Near the centre of a model glider's wing a steel joiner rod hands its bending load to the spar, and the spar's sides must carry the shear. Two of these pieces stand upright, one each side of a 6 mm wide core. From the aircraft's centre plane and the wing's flat underside, they fit between a root rib's face at 2 mm, leaning 1.8°, and another rib's face at 97 mm. The spar's caps, 8 mm wide narrowing to 7.6 mm, lie below at 2.1 mm and above at 17.8 mm, falling to 16.9 mm at the outer end. The spar sweeps aft 3.7°. At 6 g the pair shares 150 N of shear at most. With four in each aircraft, the shop makes 2,000 a year.

Shear sets the thickness. At the shallow outer end the two webs offer 2 × 1.5 × 14.9 = 44.7 mm², so 150 N gives 3.4 MPa. Plywood bears about three times that across its plies. Plain cedar sheet shears along the grain at some 6 MPa, only 1.8 times the stress, and a small crack in it runs on, so I choose 1.5 mm plywood, cut by laser.

The outline fills the space between caps and ribs, since a web only works if it is glued along all its edges. The caps cover just 0.8 to 1 mm of each web's thickness, so its face must be glued to the core as well, which passes on the rest of the shear. It is 95 mm long and tapers from 15.7 to 14.9 mm high. The inner end leans with the root rib, and both ends are set back slightly because the web meets the ribs at the spar's slant. There are no holes, and one shape serves on both sides of the core and in both wings.

CAD program (build123d, mm):

```python
"""Root web. Two close the joiner box. At 6 g they share 150 N at most, which is 3.4 MPa of shear at the shallow end, a third of what plywood bears.

Drawn lying flat: x runs outward along the spar from the aircraft's centre plane, y up from the wing's underside, z through the thickness."""

import math
from build123d import *

TIGHT = 0.02
FILM = 0.05  # iron-on polyester covering, and hinge tape
PANEL = 630
ROOT_CHORD, END_CHORD = 179, 126
DIHEDRAL = 1.8
TE_RUN, TE_SLOPE = 5, 0.21  # the two surfaces would meet this far behind the blunt trailing edge
SECTION = [  # modified N-10, from below round the nose: % of chord aft, % of chord up, radius
    (16, 0, 250), (8, 0.25, 60), (3.4, 0.8, 11), (-1.2, 3, 2.05), (2.2, 6.3, 11), (6, 8.4, 30),
    (11.5, 10.1, 45), (18.8, 11.1, 50), (30.5, 11.1, 200), (43, 10.5, 250), (56, 44 * TE_SLOPE, 150)]
CREST = 7
SHEET = 0.5
SPAR_AT = 23.5
UPPER_CAP = 2
LOWER_CAP = 1.5
RIB = 2
RIB_X = [1, 30, 98, 145, 200, 255, 310.5, 372, 414.5, 468, 522, 576, PANEL - RIB / 2]
BOX_RIB = 2
BOX_WEB = 1.5  # plywood on both sides of the joiner's socket


def cos(angle):
    return math.cos(math.radians(angle))


def tan(angle):
    return math.tan(math.radians(angle))


SKIN = FILM + TIGHT  # depth of the wood under the film's outer face
CORE = SKIN + SHEET


def chord(x):
    return ROOT_CHORD + (END_CHORD - ROOT_CHORD) * x / PANEL + TE_RUN


def station(x, percent):
    return chord(x) * (1 - percent / 100) - TE_RUN


def crest(x):
    return chord(x) * SECTION[CREST][1] / 100


SPAR_SWEEP = math.degrees(math.atan((station(0, SPAR_AT) - station(PANEL, SPAR_AT)) / PANEL))
WEB_FOOT = CORE + LOWER_CAP + 0.01


def web_top(x):
    return crest(x) - CORE - UPPER_CAP - 0.01


def box_side(thick):
    """Between the spar's caps, and from the leaning root rib to the rib at the box's end."""
    short = thick / 2 * tan(SPAR_SWEEP) + TIGHT
    root, end = RIB + TIGHT + short, RIB_X[BOX_RIB] - RIB / 2 - short
    corners = [(root + WEB_FOOT * tan(DIHEDRAL), WEB_FOOT), (end, WEB_FOOT), (end, web_top(end)), (root + web_top(root) * tan(DIHEDRAL), web_top(root + 1))]
    with BuildSketch(mode=Mode.PRIVATE) as side:
        Polygon(*[(x / cos(SPAR_SWEEP), z) for x, z in corners], align=None)
    return side.sketch


outline = box_side(BOX_WEB)
thickness = BOX_WEB

with BuildPart() as part:
    extrude(outline, amount=thickness / 2, both=True)

result = part.part
```
